Under the front of a folding wheelchair's seat, a pair of these lugs holds the fixed eye of the folding actuator.

Interfaces, from the lower rear edge of the seat's front bar:
- The bar is aluminium box tube, 25 mm deep and 30 mm high.
- The 10 mm actuator bolt runs parallel to the bar, 6 mm behind and 9 mm below that edge.
- The eye is 19.6 mm wide and lies between the two lugs, which stand 20 mm apart.

Load: the actuator pushes forward and 18 to 22° upward, with 7.2 kN at most, shared by the pair. It folds the seat by drawing in, and if the seat is blocked it pulls the other way just as hard. The eye swings a few degrees as the seat folds. 4,000 lugs a year.

Each lug takes 3.6 kN. In a 5 mm plate on a 10 mm bolt that is 3,600 / 50 = 72 MPa of bearing pressure, which 6061-T6 stands, even where the welds close by soften it to a proof stress of some 110 MPa. The same alloy can be welded to the bar.

The push goes forward and up. Its line passes about 7 mm below the bar's lower rear corner and meets the underside 16 to 22 mm ahead of it. So the lug wraps that corner, with 24 mm of edge under the bar and 22 mm up its rear face. The push presses it home.

A pull hangs on the welds alone. They are 3 mm fillets on both faces of the lug, and stop 5 mm short of the corner to clear the eye and the bolt's head. That leaves 2 × (19 + 17) = 72 mm of weld. The pull and its leverage put about 53 MPa on the front end, and fillets in this alloy stand some 80 MPa.

The bolt hole is 10.2 mm, with 6.9 mm of metal to the rear and lower edges. Outer corners near the bolt are rounded. The outline is flat and has one plain hole, so laser cutting makes it complete, and one shape serves left and right.

The model, in OpenSCAD:

```openscad
/*
Actuator lug, seen from the right: X forward, Y up, thickness along Z.

The origin is the seat's upper front pivot; the lower rear edge of the front bar lies at (250, 21).
*/

$fn = 96;

PIN_D = 10;
SEAT_TUBE = [25, 30, 3, 1];  // width, height, wall, corner
SEAT_LOW = 21;
SEAT_TOP = SEAT_LOW + SEAT_TUBE[1];
SEAT_FRONT_X = 262.5;
ACTUATOR_PIN = [244, 12];
LUG_T = 5;
FRONT_BAR_REAR = SEAT_FRONT_X - SEAT_TUBE[0] / 2;

ACTUATOR_LUG = [
    [ACTUATOR_PIN[0] - 12, ACTUATOR_PIN[1] - 12, 11],
    [ACTUATOR_PIN[0] + 14, ACTUATOR_PIN[1] - 12, 11],
    [SEAT_FRONT_X + 11.5, SEAT_LOW, 0],
    [FRONT_BAR_REAR, SEAT_LOW, 0],
    [FRONT_BAR_REAR, SEAT_TOP - 8, 0],
    [ACTUATOR_PIN[0] - 12, SEAT_LOW, 8]
];

function polar(r, angle) = r * [cos(angle), sin(angle)];

function flat(p) = [p[0], p[1]];

// The points of one corner (x, y, radius), between its neighbours.
function corner(last, p, next) =
    let (
        here = flat(p),
        r = p[2],
        before = here - flat(last),
        after = flat(next) - here,
        heading = atan2(before[1], before[0]),
        bend = atan2(cross(before, after), before * after),
        side = sign(bend),
        centre = here + polar(side * r / cos(bend / 2), heading + bend / 2 + 90),
        steps = ceil($fn * abs(bend) / 360)
    )
    r == 0 ? [here]
           : [for (i = [0 : steps]) centre + polar(r, heading - side * 90 + bend * i / steps)];

// A counter-clockwise outline with rounded corners.
module outline(points) {
    count = len(points);
    polygon([
        for (k = [0 : count - 1])
            each corner(points[(k + count - 1) % count], points[k], points[(k + 1) % count])
    ]);
}

linear_extrude(LUG_T)
    difference() {
        outline(ACTUATOR_LUG);
        translate(ACTUATOR_PIN)
            circle(d = PIN_D + 0.2);
    }
```
